Inside the roof of an underwater vehicle's round hull hangs the motor for its vertical propeller. Your part joins the two. Zero is the motor's top face on the shaft axis, up positive.

The hull's bore is 88 mm across, and its axis runs 32 mm below zero. From outside, a hollow threaded fitting comes down through the roof on the shaft axis: M16 × 1, with thread from +12.5 down to +4.5 mm. It has to pull your part tight against the bore.

The motor is 38 mm across, with a round pilot 17.96 mm wide and 2 mm high, and four M3 threads, 4 mm deep, on a 25 mm circle. A wire guard has two tabs 42 mm apart along the hull, each with an M2.5 screw at +5 mm.

The shaft pulls the motor down with up to 63 N; peak torque is 0.25 N m. The space is dry, 0 to 50 °C. Quantity: 300 a year.

What matters here is that the motor stands in line with the fitting, because the shaft runs through both. So I cut the motor's 18 mm pilot recess and the M16 × 1 thread in one set-up, in a block of 6061-T6.

The block is 42 mm long, so that the guard's tabs lie on its ends, and 38 mm wide. Its top is contoured to the hull's 44 mm radius. It is 12 mm high at the crown and 7.7 mm at the sides, and can't turn once it is drawn up. The fitting engages over 7.5 mm.

Four 3.4 mm holes take the motor's screws. Their heads sit in 6.2 mm counterbores, 6 mm above the motor, so M3 × 10 screws reach 4 mm into it and the heads stay below the curved top. The 63 N puts only 16 N on each. Each end has an M2.5 thread for the guard.

CAD program (OpenSCAD, mm):

```openscad
// Vertical mount.

$fn = 96;

SIDES = [1, -1];  // port, starboard
EDGE = 0.4;  // edge break
CLEAR_3 = 3.4;  // clearance hole
COARSE_2_5 = 0.45;
HULL_D = 100;
HULL_BORE = 88;
GLAND_D = 16;
MOTOR_PCD = 25;
MOTOR_PILOT = 18;
MOTOR_PILOT_H = 2;
V_FACE_Z = 32;
V_MOUNT_L = 42;
V_MOUNT_W = 38;
V_SCREW_SEAT = 6;
SHIELD_SCREW_H = 5;
eps = 0.01;

MOTOR_HOLES = [for (k = [0:3]) MOTOR_PCD / 2 * [cos(45 + 90 * k), sin(45 + 90 * k)]];

// A tapped hole up from its mouth, with the run-on of its core drill.
module tapped(d, depth, pitch) {
    translate([0, 0, -eps])
        cylinder(d = d, h = depth + eps);
    cylinder(d = d - pitch, h = depth + 2 * pitch);
}

module blank() {
    height = HULL_D / 2 - V_FACE_Z;
    intersection() {
        translate([-V_MOUNT_L / 2, -V_MOUNT_W / 2, 0])
            cube([V_MOUNT_L, V_MOUNT_W, height]);
        translate([0, 0, -V_FACE_Z])
            rotate([0, 90, 0])
                cylinder(d = HULL_BORE, h = 2 * V_MOUNT_L, center = true, $fn = 360);
    }
}

difference() {
    blank();

    for (p = MOTOR_HOLES)
        translate([p[0], p[1], 0]) {
            translate([0, 0, -eps])
                cylinder(d = CLEAR_3, h = V_SCREW_SEAT + 2 * eps);
            translate([0, 0, V_SCREW_SEAT])
                cylinder(r = 3.1, h = V_MOUNT_W);
        }

    // centres the motor under the threaded fitting
    translate([0, 0, -eps])
        cylinder(d = MOTOR_PILOT, h = MOTOR_PILOT_H + EDGE + eps);
    cylinder(d = GLAND_D, h = HULL_BORE / 2 - V_FACE_Z + 1);

    for (s = SIDES)
        translate([s * V_MOUNT_L / 2, 0, SHIELD_SCREW_H])
            rotate([0, -90 * s, 0])
                tapped(2.5, 6, COARSE_2_5);
}
```
